This is the side wall of a drone's battery box on which the door hangs. Datum: the wall's inner face, at mid-height and at the box's centre; x runs forward to the door.

The deck's underside is 56 mm above and the floor's top 56 mm below. Both are 1.5 mm thick, with slots 24.4 × 2.3 mm, round-ended, at x = −80, 0 and 80, centred 1 mm outside the datum face. The box's rear is at x = −130, where an 8 mm square post touches the wall, centred at x = −124 with M3 threads at heights ±21 and ±37.

The door's hinge axis is upright at x = 128, on the datum face. Two hinges, 26 mm high with 5 mm knuckles, are centred at heights ±29; their M3 screws lie 7.3 mm behind the axis, 8 mm above and below each centre.

Posts carry the box's weight. The wall stops it racking: about 30 N fore and aft. Battery leads run inside. 200 a year.

With only 30 N of shear, stiffness for little weight matters more than strength, and beside battery leads I want a sheet that does not conduct. Phenolic laminate 2 mm thick fits the 2.3 mm slots and leaves room for glue. A router cuts the whole outline in one setting.

The wall is 111.8 mm high between deck and floor, 0.1 mm short at each. Three tabs above and three below, 20 mm wide, pass into the slots and end just inside the outer faces. Their roots have 1.1 mm radii, which a small cutter leaves anyway and which ease the corners; the slots are long enough to clear them.

The front edge stops 0.2 mm behind the hinge axis. Two notches, 27 mm high and 3.5 mm deep, let the knuckles in with 0.5 mm to spare at each end. Eight 3.4 mm holes take the screws of post and hinges.

CAD program (FreeCAD, mm):

```python
"""Hinge wall."""

import FreeCAD as App
import Part
from FreeCAD import Vector

Z_ARM = 443
M3_CLEAR = 3.4
PLATE, DECK = 2, 1.5
TAB, TAB_ROOT = 20, 1.1
DECK_GAP = 40
Z_LOWER_DECK = Z_ARM - DECK_GAP / 2 - DECK
TAB_PLAY = 0.1
BOX_X, BOX_Y, Z_FLOOR = 130, 91, 308
Z_FLOOR_TOP = Z_FLOOR + DECK
BOX_HEIGHT = Z_LOWER_DECK - Z_FLOOR_TOP
SIDE_TABS = (-80, 0, 80)
CORNER_POST_X = -124
HINGE_AT, HINGE_LEVELS, HINGE_SCREWS, HINGE_SCREW_OUT = (BOX_X - PLATE, PLATE - BOX_Y), (-29, 29), (-8, 8), 7.3
WALL_SCREW_LEVELS = [level + z for level in HINGE_LEVELS for z in HINGE_SCREWS]
LEAF_HEIGHT = 26
KNUCKLE_D = 5
DOOR_PLAY = 0.2


def tabbed(start, end, height, tabs):
    """A wall, with tabs above and below; their roots are rounded."""
    height -= 2 * TAB_PLAY
    plate = Part.makeBox(end - start, height, PLATE, Vector(start, -height / 2, 0))
    tab_height = height + 2 * DECK
    plate = plate.multiFuse(
        [Part.makeBox(TAB, tab_height, PLATE, Vector(x - TAB / 2, -tab_height / 2, 0)) for x in tabs]
    ).removeSplitter()
    flanks = [x + dx for x in tabs for dx in (-TAB / 2, TAB / 2)]
    roots = [
        e for e in plate.Edges
        if abs(abs(e.CenterOfMass.y) - height / 2) < 0.01
        and any(abs(e.CenterOfMass.x - x) < 0.01 for x in flanks)
    ]
    return plate.makeFillet(TAB_ROOT, roots)


def screw_holes(x):
    return [Part.makeCylinder(M3_CLEAR / 2, PLATE, Vector(x, z, 0)) for z in WALL_SCREW_LEVELS]


def side_wall():
    plate = tabbed(-BOX_X, HINGE_AT[0] - DOOR_PLAY, BOX_HEIGHT, SIDE_TABS)
    return plate.cut(screw_holes(CORNER_POST_X))


def hinge_seats(edge, inward):
    """Notches for the knuckles and holes for the leaves, on a plate's hinged edge."""
    width, height = KNUCKLE_D + 2.4, LEAF_HEIGHT + 1
    seats = []
    for z in HINGE_LEVELS:
        notch = Part.makeBox(width, height, PLATE, Vector(edge - width / 2, z - height / 2, 0))
        corners = [e for e in notch.Edges if abs(e.CenterOfMass.z - PLATE / 2) < 0.01]
        seats.append(notch.makeFillet(TAB_ROOT, corners))
    return seats + screw_holes(edge + inward * HINGE_SCREW_OUT)


wall = side_wall().cut(hinge_seats(HINGE_AT[0], -1))

result = wall.removeSplitter()
Part.show(result)
```
